- It carries one front wheel of a hand cart and does not turn itself.
- Datum: the outer face of the axle leg, positive outward.
- The leg is a 20 mm square tube with 1.5 mm walls and a 16 mm hole through both.
- On the axle come a loose spacer, 10.1 mm long, and a wheel with two ball bearings of 16 mm bore. The outer faces of their inner rings lie at 10.6 and 67.6 mm, with the wheel's centre at 54.6 mm.
- An M12 washer (2.5 mm) and lock nut (14.4 mm) keep the wheel on, with about 1 mm of end play in all.
- Loads at the wheel's centre: 295 N up and 300 N rearward together, margin 1.5.
- Rain and mud; 60,000 a year.

The wheel must run free however hard the nut is tightened, so the nut clamps its washer on a shoulder, not on the bearings. The shoulder is 68.1 mm from the leg, which gives the 1 mm of end play.

The shaft is 15.875 mm, a hand fit in the 16 mm bores. The combined load of 421 N at 54.6 mm makes 23 N·m: 59 MPa, or 88 MPa at 1.5 times. That is low enough for C10C, a soft steel that heads cold and welds well.

At 60,000 a year, cold heading with a rolled thread suits this plain stepped shape. The M12 end is 19 mm long; washer and nut take 16.9 mm. The thread's run-out next to the shoulder is left at rolling diameter, without an undercut.

Inward, the shaft passes right through the leg and stands 4 mm proud, so it can be welded at the inner wall. The outer wall gets no weld: the spacer sits there with only 1 mm of play, and a bead would keep the wheel from going on. The welding jig holds the shaft up and rearward against the edge of the outer hole, where the load presses it. That edge takes 421 N × 73.8 / 18.5 = 1,680 N, or 2,520 N at 1.5 times; on 15.875 × 1.5 mm this is 106 MPa, which a mild steel tube bears.

The part in CadQuery (millimetres):

```python
"""Stub axle. The shoulder is at z = 0, 68.1 mm out from the leg's outer face; z points outward."""

import cadquery as cq

WHEEL_Y = 188  # half the track
PLAY = 0.5  # end play on each side of a wheel
SHAFT_D = 15.875
THREAD_D = 12
THREAD_PITCH = 1.75
THREAD_L = 19
PITCH_D = THREAD_D - 0.65 * THREAD_PITCH
ARCH = 20
STRUT_T = 3.42
REAR_LEG_Y = 120
FRONT_LEG_Y = REAR_LEG_Y + STRUT_T
HUB_OUT = 11
BEARING_L = 9
RACE_L = 11
RACE_PROUD = RACE_L - BEARING_L
SHOULDER_Y = WHEEL_Y + HUB_OUT + RACE_PROUD + PLAY
STUB_L = SHOULDER_Y - FRONT_LEG_Y + ARCH / 2 + 4
length = STUB_L

spindle = (
    cq.Workplane("XY")
    .circle(SHAFT_D / 2)
    .extrude(-length)
    .faces(">Z")
    .workplane()
    .circle(PITCH_D / 2)
    .extrude(THREAD_PITCH)  # run-out of the rolled thread
    .faces(">Z")
    .workplane()
    .circle(THREAD_D / 2)
    .extrude(THREAD_L - THREAD_PITCH)
    .faces("<Z or >Z")
    .edges()
    .chamfer(1)
)

result = spindle
```
